- Encloses a servo motor's brake; carries the rear bearing and encoder.
- Datum: joint with the stator frame, z = 0, positive rearward.
- Frame: 60 mm square, bore 56.03. M3 tie screws at (±26.5, ±16.5), driven from the rear, bear at z 5. Dowel 2 mm at (-16.2, 27).
- Brake: 51 mm across, rear face at z 37, three M2.5 threads on a 46 mm circle, at 30, 150 and 270 degrees from +x toward +y. Torque 2 N m.
- Bearing 10 x 26 x 8 at z 37.5 to 45.5, 46 N across. It must slide, pushed forward by a wave washer 0.8 mm high.
- Encoder: 48 mm across, face at z 47.7, pilot 19 mm, three M2 screws on a 46 mm circle, at 90, 210 and 330 degrees.
- Cap: bore 55, face at z 44.5, M2 screws at (±16.2, ±27).
- Cable outlet: flat at x 30, M2 screws at z 4, y ±11; a 12.2 x 3.2 plug enters at z 6.35.
- Motor's flange bolts: four M4 at (±24.75, ±24.75), driven from the rear past the housing's corners.
- Splash-proof joints; 20,000 yearly.

Two rooms back to back, with bosses and a side window, make this a die-casting, in A380. Turning finishes the seats.

A 3 mm floor parts brake and encoder. The brake room is 51.6 mm wide, but only its last 3 mm close to 51.06 and centre the brake, so it slides in freely. Three spot-faced holes let its screws in from behind.

The bearing seat is 26.01 mm: loose enough to slide, close enough to keep the encoder's end of the shaft centred. It ends 0.8 mm behind the bearing, which is the washer's height. The 19 mm lip beyond it takes the encoder's pilot.

Grooves along the body let the tie screws bear on 5 mm lugs, so the screws needn't run the whole length. About 1.9 mm of wall remains between groove and brake room. Spigots with O-ring grooves seal both ends. The plug's window is 13.8 x 4.8 mm, 0.8 mm clear of each side of the plug.

CAD program (CadQuery, mm):

```python
"""Rear housing. z runs rearward from the joint with the frame; the outlets face +x."""

import math
import cadquery as cq

BODY = 60
SCOOP_X, SCOOP_Y, SCOOP_R = 24, 25.3, 5  # centre and radius of the corner scoops
BRACKET_L = 20.5
FRAME_L = 40.5
HOUSING_L = 44.5
Z_FRAME = -BRACKET_L
Z_HOUSING = Z_FRAME - FRAME_L
CAST_EDGE = 1.5
GROOVE_EDGE = 0.6
HOUSING_DRAFT = 0.75
HOUSING_HALF = 30.25
TIE_X = 26.5
TIE_Y = 16.5
TIE_LUG = 5
TIE_GROOVE_R = 3.1
CAP_SCREW_X, CAP_SCREW_Y, CAP_TAP = 16.2, 27, 7
LEAD_IN = 0.4
CLEAR_M2_5 = 2.9
CLEAR_M3 = 3.4
PITCH = {2: 0.4, 2.5: 0.45, 3: 0.5, 4: 0.7}
SPIGOT_L, SPIGOT_PLAY = 3.2, -0.02  # against the bare frame; the stator's shrink fit leaves both seats 0.03 over size, so the spigots slip in
SPIGOT_GROOVE, SPIGOT_GROOVE_DEPTH = (0.8, 2.1), 0.8
REAR_SEAT_D = 56
CAP_SEAT_D = 55
CAP_PLAY = 0.2
DOWEL_DRILL, DOWEL_REAM = 1.85, 4
DOWEL_D = 2
STACK = 33
Z_STACK_FRONT = Z_FRAME - SPIGOT_L - 0.15
Z_STACK = Z_STACK_FRONT - STACK
OUTER_CHEEK_H = 7.2
RING_BOARD_T = 1.2
Z_RING_BOARD = Z_STACK - OUTER_CHEEK_H
MOTOR_SOCKET = (7.2, 13.2, 4.2)
BRAKE_D = 51
Z_BRAKE = -98
BRAKE_CIRCLE = 46
POST_ANGLES = (30, 150, 270)
HOUSING_MOUTH_D, HOUSING_CORE_DRAFT = 52.2, 1.6
BRAKE_ROOM_D, BRAKE_SEAT_D, BRAKE_SEAT_L, FLOOR_T = BRAKE_D + 0.6, BRAKE_D + 0.06, 3, 3
SPOT_FACE_D, SPOT_FACE = 5, 0.3
REAR_BEARING = (10, 26, 8)  # 6000
REAR_BEARING_SEAT_D = REAR_BEARING[1] + 0.01  # the outer ring slides in it, and centres the code disc
Z_REAR_BEARING = -106.5
WAVE_GAP = 0.8
LIP_D, REAR_BOSS_D, REAR_ROOM_D, ENCODER_BOSS_D = 19, 31, 51.4, 6.6
ENCODER_CIRCLE = 46
ENCODER_ANGLES = (90, 210, 330)
ENCODER_TAP = 6
Z_POWER = -65
POWER_SCREW_Y = 11
POWER_TAP = 3.8
POWER_SEAT_L = 7.5
PLUG_X = Z_RING_BOARD - RING_BOARD_T - MOTOR_SOCKET[2] / 2 - Z_POWER
POWER_WINDOW, POWER_WINDOW_R = (PLUG_X - 2.4, PLUG_X + 2.4, -6.9, 6.9), 2  # the motor plug goes in here


def tan(degrees):
    return math.tan(math.radians(degrees))


def corners(x, y):
    return [(x, y), (-x, y), (-x, -y), (x, -y)]


def downward(z):
    return cq.Plane(origin=(0, 0, z), xDir=(1, 0, 0), normal=(0, 0, -1))


def upward(z):
    return cq.Workplane("XY", origin=(0, 0, z))


def turned(points):
    """A round piece from its half section, as (radius, z)."""
    return cq.Workplane("XZ").polyline(points).close().revolve(360, (0, 0, 0), (0, 1, 0))


def spigot_points(seat_d, z, play=SPIGOT_PLAY):
    """From the root of a spigot on the face z to its end, which points to -z."""
    r, floor = (seat_d - play) / 2, seat_d / 2 - SPIGOT_GROOVE_DEPTH
    near, far = (z - s for s in SPIGOT_GROOVE)
    return [(r, z), (r, near), (floor, near), (floor, far), (r, far), (r, z - SPIGOT_L + LEAD_IN), (r - LEAD_IN, z - SPIGOT_L)]


def drill_depth(d, thread):
    return round(thread + 2.5 * PITCH[d], 1)


def tapped(points, d, thread):
    """A blind thread, downward from each of the points."""
    return points.cboreHole(d - PITCH[d], d, thread, drill_depth(d, thread))


def tie_groove(z):
    return TIE_GROOVE_R + (z - TIE_LUG) * tan(HOUSING_DRAFT)


HOUSING_SIDE = cq.Plane(origin=(BODY / 2, 0, Z_HOUSING - Z_POWER), xDir=(0, 0, -1), normal=(1, 0, 0))

floor, end = Z_HOUSING - Z_BRAKE, HOUSING_L + SPIGOT_L
mouth, wall, brake, seat = HOUSING_MOUTH_D / 2, BRAKE_ROOM_D / 2, BRAKE_SEAT_D / 2, REAR_BEARING_SEAT_D / 2
z_bored, z_brake, z_washer = (mouth - wall) / tan(HOUSING_CORE_DRAFT) - SPIGOT_L, floor - BRAKE_SEAT_L, Z_HOUSING - Z_REAR_BEARING + WAVE_GAP
back, room, boss = floor + FLOOR_T, REAR_ROOM_D / 2, REAR_BOSS_D / 2

# the motor's square, with its corners scooped out for the flange bolts
scoop_r = SCOOP_R - (HOUSING_HALF - BODY / 2)
body_section = (
    cq.Sketch()
    .rect(2 * HOUSING_HALF, 2 * HOUSING_HALF)
    .rarray(2 * (SCOOP_X + 6), 2 * (SCOOP_Y + 6), 2, 2)
    .rect(2 * (6 + scoop_r), 2 * (6 + scoop_r), mode="s")
    .reset()
    .vertices(cq.selectors.BoxSelector((-SCOOP_X, -SCOOP_Y, -1), (SCOOP_X, SCOOP_Y, 1)))
    .fillet(scoop_r)
    .reset()
    .vertices(">X or <X or >Y or <Y")
    .fillet(CAST_EDGE)
    .reset()
)

# body, grooved from the rear down to the lugs of the tie screws
groove_r = tie_groove(HOUSING_L)
groove_section = (
    cq.Sketch()
    .rarray(2 * (TIE_X + 6), 2 * (TIE_Y + 6), 2, 2)
    .rect(2 * (6 + groove_r), 2 * (6 + groove_r))
    .reset()
    .vertices()
    .fillet(groove_r)
    .reset()
)
grooves = cq.Workplane(downward(HOUSING_L)).placeSketch(groove_section).extrude(HOUSING_L - TIE_LUG, taper=HOUSING_DRAFT)
part = (
    cq.Workplane("XY")
    .placeSketch(body_section)
    .extrude(HOUSING_L, taper=HOUSING_DRAFT)
    .cut(grooves)
    .edges()
    .filter(lambda e: e.Length() > 30 and abs(e.Center().x) > BODY / 2 - 1 and 0.5 * TIE_Y < abs(e.Center().y) < TIE_Y)
    .fillet(GROOVE_EDGE)
)

# spigots for the frame and the cap
part = part.union(turned([(0, 0), *spigot_points(REAR_SEAT_D, 0), (0, -SPIGOT_L)]))
part = part.union(turned([(0, HOUSING_L), *((r, HOUSING_L - z) for r, z in spigot_points(CAP_SEAT_D, 0, CAP_PLAY)), (0, end)]))

# encoder room, cored out round the bearing boss, and the encoder's three bosses
room_section = (
    cq.Sketch()
    .polygon([(boss, end), (boss + (end - back) * tan(3.5), back), (room - (end - back) * tan(2.8), back), (room, end), (boss, end)])
    .vertices("<Y")
    .fillet(0.8)
    .reset()
)
part = part.cut(cq.Workplane("XZ").placeSketch(room_section).revolve(360, (0, 0, 0), (0, 1, 0)))
encoder_bosses = (
    upward(back)
    .polarArray(ENCODER_CIRCLE / 2 + 0.2, ENCODER_ANGLES[0], 360, len(ENCODER_ANGLES))
    .slot2D(0.4 + ENCODER_BOSS_D, ENCODER_BOSS_D)
    .extrude(end - back, taper=3.5)
)
part = part.union(encoder_bosses)

# brake room, brake seat and bearing seat
part = part.cut(turned([(0, -SPIGOT_L), (mouth, -SPIGOT_L), (wall, z_bored), (wall, z_brake - LEAD_IN), (brake, z_brake), (brake, floor), (seat + LEAD_IN, floor),
                        (seat, floor + LEAD_IN), (seat, z_washer), (LIP_D / 2, z_washer), (LIP_D / 2, end), (0, end)]))

# encoder screws
part = tapped(part.copyWorkplane(upward(end)).polarArray(ENCODER_CIRCLE / 2, ENCODER_ANGLES[0], 360, len(ENCODER_ANGLES)), 2, ENCODER_TAP)

# brake screws
spot_depth = end - back + SPOT_FACE
part = (
    part.copyWorkplane(upward(end))
    .polarArray(BRAKE_CIRCLE / 2, 180 - POST_ANGLES[0], 360, len(POST_ANGLES))
    .cboreHole(CLEAR_M2_5, SPOT_FACE_D, spot_depth, spot_depth + FLOOR_T)
)

# tie screws, cap screws and dowel
part = part.copyWorkplane(upward(TIE_LUG)).pushPoints(corners(TIE_X, TIE_Y)).hole(CLEAR_M3, TIE_LUG)
part = tapped(part.copyWorkplane(upward(HOUSING_L)).pushPoints(corners(CAP_SCREW_X, CAP_SCREW_Y)), 2, CAP_TAP)
# reamed; the drill goes a little deeper
part = (
    part.copyWorkplane(cq.Workplane(downward(0)))
    .pushPoints([(-CAP_SCREW_X, -CAP_SCREW_Y)])
    .cboreHole(DOWEL_DRILL, DOWEL_D, DOWEL_REAM, DOWEL_REAM + 0.6)
)

# seat of the power outlet, flush with the frame: the plug's window and the cover's threads
x0, x1, y0, y1 = POWER_WINDOW
plug_window = (
    cq.Workplane(HOUSING_SIDE)
    .workplane(offset=1)
    .center(x0, y0)
    .rect(x1 - x0, y1 - y0, centered=False)
    .extrude(-7)
    .edges("|X")
    .fillet(POWER_WINDOW_R)
)
part = part.cut(plug_window)
part = part.cut(cq.Workplane(HOUSING_SIDE).box(2 * POWER_SEAT_L, BODY, 1, centered=(True, True, False)))
part = tapped(part.copyWorkplane(cq.Workplane(HOUSING_SIDE)).pushPoints([(0, POWER_SCREW_Y), (0, -POWER_SCREW_Y)]), 2, POWER_TAP)

result = part
```
